- Joins a thin steel shaft to a toy quadcopter's clockwise propeller: 3.3 mN m, 0.3 N of lift, 8,500 rpm.
- Datum: top face of the upper bearing; heights in mm.
- Bearing: inner ring 2.7 outside, outer ring from 2.76. The adapter presses on the inner ring alone and holds it down. Under that ring a spacer stands on the lower bearing's inner ring and carries the pressing force past the balls.
- Shaft: ground to 1.48 up to height 3.4, then knurled to 1.48 on a 1.40 core up to its tip at 6.7.
- A fixed cover surrounds the adapter from 0.9 to 1.9, with a 5.4 hole.
- Propeller bore: from height 2.4 to 10.4, at the top 4.3 round with two flats 3.3 apart, opening by 0.5 degrees a side downward. One 1.4 x 4 tapping screw holds it from above, through a 1 mm web.
- Propellers for the other direction have three flats, each 1.65 from the axis. They must not go on.
- 400,000 a year.

Torque passes twice, from knurl to adapter and from adapter to propeller, and neither joint should rely on the screw. Acetal suits both: it is tough enough to be bitten by a knurl and springs back to keep its grip. It is moulded.

The bore has two sizes. Its lower part, 1.42 mm, grips the ground shaft and centres the adapter. From height 3.8 it narrows to 1.34 mm, where the knurl bites. It ends at 7.1, 0.4 mm above the shaft's tip, so the adapter can be pressed home on the bearing. A foot tapering to 2.3 mm touches only the inner ring.

Outside it is 4.2 mm round with two flats 3.2 mm apart at the top, 0.1 mm less than the propeller's bore. A three-flat bore is blocked by the round between the flats. A 0.3 mm chamfer leads the propeller on, and a 1.1 mm pilot takes the screw.

The model, in CadQuery:

```python
"""Hub adapter CW. Z counts from the floor under the quadcopter; the brief's datum, the top face of the upper bearing, is at z = 72.6."""

import math
import cadquery as cq

PILOT = 1.1
GEAR_Z = 49.3
SHAFT_D = 1.48
SHAFT_L = 30
SHAFT_KNURL = 3.3
SHAFT_END_D = 1.4
HUB_GRIP = 0.06
KNURL_BORE, PLAIN_BORE = SHAFT_END_D - HUB_GRIP, SHAFT_D - HUB_GRIP
BEARING_W = 2
BEARING_SHOULDER_D = 2.3
UPPER_BEARING_Z = 70.6
ADAPTER_D, ADAPTER_FLAT_R, ADAPTER_Z, ADAPTER_TOP = 4.2, 1.6, UPPER_BEARING_Z + BEARING_W, 83
CW_FLATS = 2
ADAPTER_BORE_TOP = GEAR_Z + SHAFT_L + 0.4  # clear of the shaft, so that the adapter is pressed on until it clamps both inner rings and the spacer


def lean(height, degrees):
    return height * math.tan(math.radians(degrees))


def pin(d, root, tip, draft):
    """A drafted round, d across at the height tip and wider toward root."""
    root_r = d / 2 + lean(abs(tip - root), draft)
    return turned([(0, root), (root_r, root), (d / 2, tip), (0, tip)])


def pad(x, y, length, width, root, tip, draft):
    """A drafted block, length by width at the height tip and larger toward root."""
    grow = lean(abs(tip - root), draft)
    return (
        cq.Workplane("XY", origin=(x, y, root))
        .rect(length + 2 * grow, width + 2 * grow)
        .workplane(offset=tip - root)
        .rect(length, width)
        .loft(ruled=True)
    )


def turned(points):
    """The outline (radius, height) revolved about Z."""
    return cq.Workplane("XZ").polyline(points).close().revolve(360, (0, 0, 0), (0, 1, 0))


def flatted(flats, root, tip):
    """The adapter's section: round, with this many flats."""
    spigot = pin(ADAPTER_D, root, tip, 0.5)
    block = pad(ADAPTER_FLAT_R + 1, 0, 2, ADAPTER_D, root, tip, -0.5)
    for i in range(flats):
        spigot = spigot.cut(block.rotate((0, 0, 0), (0, 0, 1), (180 + 360 * i) / flats))
    return spigot


shoulder, step, seat = ADAPTER_Z + 0.5, ADAPTER_BORE_TOP - SHAFT_KNURL, ADAPTER_BORE_TOP

bore = turned([
    (0, ADAPTER_Z), (PLAIN_BORE / 2 + 0.1, ADAPTER_Z), (PLAIN_BORE / 2, ADAPTER_Z + 0.3),
    (PLAIN_BORE / 2, step - 0.1), (KNURL_BORE / 2, step), (KNURL_BORE / 2, seat),
    (PILOT / 2, seat), (PILOT / 2, ADAPTER_TOP), (0, ADAPTER_TOP),
])

result = (
    flatted(CW_FLATS, shoulder, ADAPTER_TOP)
    .edges(">Z")
    .chamfer(0.3)
    .union(pin(BEARING_SHOULDER_D, shoulder, ADAPTER_Z, 40))
    .cut(bore)
)
```
